Three ring gears stand in line inside a conveyor drum motor's shell and turn with it. This is the middle one. It takes torque from its own planets and from the first ring, and hands both to the last ring.

Zero is the end of the last ring, toward the motor positive. That ring is 100.5 mm across there. Its twelve keys reach almost to the shell and are 3 mm wide at the end, widening by 1° a side. Gate stubs on its end face need 0.7 mm of room.

A carrier, 76 mm across, turns between 1.5 and 12.5 mm. Five planets run from 12.7 to 24.7 mm, 30 mm from the axis: 20 teeth, module 1.5, 20°, thinner toward the motor by 0.6° a side. The first ring sits at 24.7 mm, with twelve notches 8 mm deep and 3.3 mm wide at the floor.

The shell is bored 107.6 mm. In a jam the planets give 13.6 Nm and the first ring 3.4 Nm. There is warm oil all round. 20,000 a year.

What leaves this ring is 13.6 + 3.4 = 17 Nm, spread over twelve keys: 17 / (12 x 0.052) = 27 N each. Glass-filled nylon carries that easily, and moulding gives teeth, keys and notches in one shot.

A skirt reaches 8 mm over the last ring. Its notches are 3.3 mm wide at the floor and take the keys with 0.3 mm of play. The ring seats on the keys' ends, and a 0.7 mm recess inside them clears the gate stubs. At the other end its own twelve keys enter the first ring. Sixty teeth divide by twelve, so every key position gives the same mesh.

The teeth fill only the last 12 mm; before them the bore opens to 94 mm for the carrier. The tooth spaces narrow toward the motor by 0.6° a side, as the planets do, so the whole face bears and the core pulls out.

The skirt is 107.2 mm across at most. The shell's bore centres it, with 0.2 mm all round for growth.

CAD program (build123d, mm):

```python
"""Second ring gear."""

from math import acos, cos, degrees, pi, radians, sin, tan
from build123d import *

SHELL_L = 340
COLLAR = 11
RIB_T = 3
BEARING_W = 10
BEARING_AT = 12
BEARING_SPAN = 50
MODULE, PRESSURE, BACKLASH, TOOTH_DRAFT = 1.5, 20, 0.2, 0.6
RING_Z = 60
SECOND_W = 12
LAST_W = 24
GATE_ROOM = 0.7
RUN = 0.2
GAP = 1.5
WALL = 3
CARRIER_H = 11
FIXED_T = 4
RING_D = 100.5
KEY_D = 107.2
KEYS = 12
KEY_L = 8
KEY_PLAY = 0.3
FACE = SHELL_L / 2 + COLLAR
BEARING_2_AT = BEARING_AT + BEARING_SPAN
GEAR_HUB = BEARING_2_AT + BEARING_W + 1
FIXED_AT = GEAR_HUB + 2 + FIXED_T + GAP
RING_AT = FIXED_AT + RUN
RING_3 = RING_AT - FACE
RING_2 = RING_3 + LAST_W
RING_1 = RING_2 + GAP + CARRIER_H + RUN + SECOND_W
DRAFT = tan(radians(1))
UP = (Align.CENTER, Align.CENTER, Align.MIN)


def polar(radius, angle):
    return radius * cos(radians(angle)), radius * sin(radians(angle))


def revolved(*corners):
    """A solid about z, from its section's corners: (r, z), or (r, z, fillet radius)."""
    with BuildPart() as solid:
        with BuildSketch(Plane.XZ) as section:
            Polygon(*[c[:2] for c in corners], align=None)
            for r, z, size in [c for c in corners if len(c) == 3]:
                fillet(section.vertices().sort_by_distance((r, z, 0))[0], size)
        revolve(axis=Axis.Z)
    return solid.part


def ribs(count, inner, outer, foot, top, width=RIB_T, start=0, draft=1):
    """Radial bars with draft, which narrow from their foot to that width at the top."""
    with BuildPart() as bars:
        with BuildSketch(Plane.XY.offset(foot)):
            with PolarLocations((inner + outer) / 2, count, start):
                Rectangle(outer - inner, width + 2 * abs(top - foot) * tan(radians(draft)))
        extrude(amount=top - foot, taper=draft)
    return bars.part


def gear(teeth, shift=0, ring=False, grow=0):
    """Involute teeth with round roots, the first on +x, grown all round by grow. With ring, the room inside a ring gear."""
    angle, pitch_r = radians(PRESSURE), MODULE * teeth / 2
    base = pitch_r * cos(angle)
    thick = MODULE * (pi / 2 + 2 * shift * tan(angle)) + (BACKLASH if ring else -BACKLASH) / 2 + 2 * grow / cos(angle)
    if ring:
        root = low = pitch_r - 0.8 * MODULE + grow
        high, tip = pitch_r + 1.1 * MODULE + grow, pitch_r + 1.25 * MODULE + grow
    else:
        root, tip = pitch_r + (shift - 1.25) * MODULE + grow, pitch_r + (shift + 1) * MODULE + grow
        low, high = max(base, root + 0.3 * MODULE), tip

    def flank(r, middle, side):
        roll = acos(base / r)
        return polar(r, middle + side * degrees(thick / 2 / pitch_r + tan(angle) - angle - tan(roll) + roll))

    step, mid = 360 / teeth, (2 * low + high) / 3
    with BuildSketch() as outline:
        with BuildLine():
            for a in [k * step for k in range(teeth)]:
                ThreePointArc(*[flank(r, a, -1) for r in (low, mid, high)])
                ThreePointArc(flank(high, a, -1), polar(tip, a), flank(high, a, 1))
                ThreePointArc(*[flank(r, a, 1) for r in (high, mid, low)])
                ThreePointArc(flank(low, a, 1), polar(root, a + step / 2), flank(low, a + step, -1))
        make_face()
    return outline.sketch


def drafted_gear(wide_end, narrow_end, *size, **kind):
    """The long teeth of the second and last stage: sun, planets and ring have matching draft, so they bear along the whole face."""
    grow = abs(wide_end - narrow_end) / 2 * tan(radians(TOOTH_DRAFT))
    with BuildPart() as teeth:
        for z, side in ((wide_end, 1), (narrow_end, -1)):
            with BuildSketch(Plane.XY.offset(z)):
                add(gear(*size, **kind, grow=side * grow))
        loft(ruled=True)
    return teeth.part


def keyed_wall(foot, top, key=RIB_T):
    """The outside of a ring gear, with the keys that take the first ring's torque. They lie just inside the skirt's diameter, so the skirt centres the ring in the shell's bore."""
    with BuildPart() as wall:
        add(revolved((0, foot), (RING_D / 2 + abs(top - foot) * DRAFT, foot), (RING_D / 2, top), (0, top)))
        add(ribs(KEYS, RING_D / 2 - 2, KEY_D / 2 - 0.1, foot, top, key))
    return wall.part


length = RING_1 - RING_2
width = SECOND_W
room = drafted_gear(0, SECOND_W, RING_Z, ring=True)

r, root = KEY_D / 2, MODULE * (RING_Z / 2 + 1.25)
with BuildPart() as ring:
    add(revolved((0, 0), (r - WALL, 0), (r - WALL + 0.2, -KEY_L), (r - 0.2, -KEY_L), (r, WALL), (0, WALL)))
    add(ribs(KEYS, RING_D / 2 - 1, r + 1, -KEY_L, 0, RIB_T + KEY_PLAY), mode=Mode.SUBTRACT)
    add(keyed_wall(WALL, length))
    Cone(root + 0.4, root + 0.15, length - width, align=UP, mode=Mode.SUBTRACT)
    Cylinder(RING_D / 2, GATE_ROOM, align=UP, mode=Mode.SUBTRACT)  # clears the gates of the ring below, which seats on its keys
    with Locations(Location((0, 0, length - width), 180 / RING_Z)):
        add(room, mode=Mode.SUBTRACT)

result = ring.part
```
